A robot's inner arm is a box section with 6 mm walls, and a reducer is bolted to the outside of one wall by sixteen M3 screws on a 62 mm circle; this part must make the opposite wall share a tilting moment of up to 160 Nm. Measured from the inner face of the reducer's wall, the opposite wall lies from 56 to 62 mm and has an 80 mm bore, through which the part goes in and the screws are tightened. The screw heads bear on a steel ring, 71 mm outside and 53 mm inside, and a plastic plug closes the bore flush: its flange is 1.5 mm thick, its skirt 71.8 mm across, and its tabs have 72.9 mm beads that begin 7.5 mm inside the outer face. 1,000 a year.

A cup joins both walls. Its 6.5 mm floor is clamped by the reducer's own screws, through sixteen 3.4 mm holes, and its rim is pressed into the far wall. The moment then becomes a pair of forces, 160 Nm / 62 mm = 2.6 kN in each wall.

The rim is 80.08 mm for a press fit, but only over its last 6 mm. The body below is 79 mm, so the cup slides in freely and is pressed home at the end. It is 60.5 mm long, which leaves 1.5 mm for the plug's flange.

The 72 mm bore takes the steel ring and the plug's skirt. A groove of 73.4 mm, 3 mm wide and 6 mm below the rim, catches the beads. A 52 mm hole in the floor saves weight inside the screw circle.

Turning from thick-walled aluminium tube wastes less metal than from solid bar.

CAD program (CadQuery, mm):

```python
"""Elbow cup."""

import cadquery as cq

CLEAR = {2.5: 2.9, 3: 3.4, 4: 4.5, 5: 5.5, 6: 6.6, 8: 9}
LEAD_IN = 0.5
out_circle, out_bolts, out_thread = 62, 16, 3
ARM_H = 68
ARM_WALL = 6
d, bore, hole, sunk = 80, 72, 52, 1.5  # sunk: its rim under the arm's face
CUP_PRESS, CUP_RELIEF, CUP_FLOOR = 0.08, 1, 6.5
CUP_GROOVE = 73.4, 6, 3  # for the elbow's plug: diameter, distance from the rim, width


def turned(profile):
    """A profile of (diameter, z), revolved about Z."""
    points = [(d / 2, z) for d, z in profile]
    return cq.Workplane("XZ").polyline(points).close().revolve(360, (0, 0), (0, 1))


def seat(d, mouth, floor):
    """A bore with a lead-in at its mouth."""
    return turned([(0, mouth), (d + 2 * LEAD_IN, mouth), (d, mouth - LEAD_IN), (d, floor), (0, floor)])


top = ARM_H - ARM_WALL - sunk
body, rim, (groove, down, width) = d - CUP_RELIEF, d + CUP_PRESS, CUP_GROOVE

cup = turned([(hole, 0), (body - 2 * LEAD_IN, 0), (body, LEAD_IN), (body, top - ARM_WALL - 2), (rim, top - ARM_WALL), (rim, top), (hole, top)])
cup = cup.cut(seat(bore, top, CUP_FLOOR))
cup = cup.cut(cq.Workplane("XY", origin=(0, 0, top - down - width)).circle(groove / 2).extrude(width))
cup = cup.cut(
    cq.Workplane("XY")
    .polarArray(out_circle / 2, 0, 360, out_bolts)
    .circle(CLEAR[out_thread] / 2)
    .extrude(CUP_FLOOR)
)

result = cup
```
